The knob body for a hand-operated vacuum valve: turning it pushes the stem in by 3 mm, in two turns, with up to 300 N. It must not screw off past the open position.

Heights count outward from the valve block's end face. The stainless bonnet has an outside thread M18 x 1.5 from 21 to 30 mm and a plain 15 mm neck below it. Screw heads round the neck reach up to 9 mm. The stem's end is at 35 mm when open. Between it and the knob goes a bronze pad, 6.04 mm across and 4.5 mm thick, which the knob must hold.

A plastic grip covers the knob. Its bore is 30.2 mm wide and 29 mm deep, and its open end lies at 13.5 mm when the valve is open. The knob must key it through a 7.2 mm side hole, 5.5 mm from that end.

The surroundings are dry and up to 80 °C; for bake-out the grip comes off and the knob gets 150 °C. 40 a year.

Two turns for 3 mm fit the bonnet's 1.5 mm pitch, so the knob screws straight onto it. Stainless steel on a stainless thread tends to gall; the knob is turned from 6061 and anodised.

It is 30 mm across and 29 mm long, to fill the grip. The thread starts 8.5 mm inside the mouth and still engages over 8 mm when open. The 18.4 mm mouth reaches down round the bonnet's neck. When shut, it stays 1.5 mm above the screw heads.

One M4 hole, 5.5 mm from the mouth, does two jobs. The end of its cap screw, M4 x 6, runs under the bonnet's thread, 0.2 mm clear of the neck, and stops the knob at the open position, while the 7 mm head stands in the grip's side hole and keys it. ISO 4762 lets the screw be up to 6.24 mm long, which would press on the neck by 0.04 mm: one over 6 mm must be filed down to 6 mm before it goes in.

The bronze pad is pressed 3 mm into a 6 mm seat. The 3 mm floor behind it carries the thrust: 300 / (π × 6 × 3) = 5 MPa in shear.

The model, in OpenSCAD:

```openscad
// Valve knob. Screws onto the bonnet and pushes the stem.
// z = 0 is the knob's mouth, 13.5 mm out from the valve block's end face when open; z points outward.

$fn = 96;

knob_d = 30;
knob_h = 29;
knob_edge = 1;
knob_thread = 18;
knob_pitch = 1.5;
knob_mouth = 18.4;
knob_skirt = 8.5;
knob_tapped = 20.5;
knob_floor = 23;
pad_d = 6;
pad_sunk = 3;
stop_screw = 4;
stop_sink = 7.5;
stop_seat = 13.7;
stop_z = 5.5;
eps = 0.01;

module body() {
    r = knob_d / 2;
    rotate_extrude()
        polygon([
            [0, 0],
            [r - knob_edge, 0],
            [r, knob_edge],
            [r, knob_h - knob_edge],
            [r - knob_edge, knob_h],
            [0, knob_h]
        ]);
}

module bore(d, depth) {
    translate([0, 0, -eps])
        cylinder(d = d, h = depth + eps);
}

module stop_hole() {
    translate([0, 0, stop_z])
        rotate([90, 0, 0]) {
            cylinder(d = stop_screw, h = knob_d / 2 + eps);
            translate([0, 0, stop_seat])
                cylinder(d = stop_sink, h = knob_d / 2 - stop_seat + eps);
        }
}

difference() {
    body();
    bore(knob_mouth, knob_skirt);
    bore(knob_thread, knob_tapped);
    bore(knob_thread - knob_pitch, knob_floor);
    bore(pad_d, knob_floor + pad_sunk);
    stop_hole();
}
```
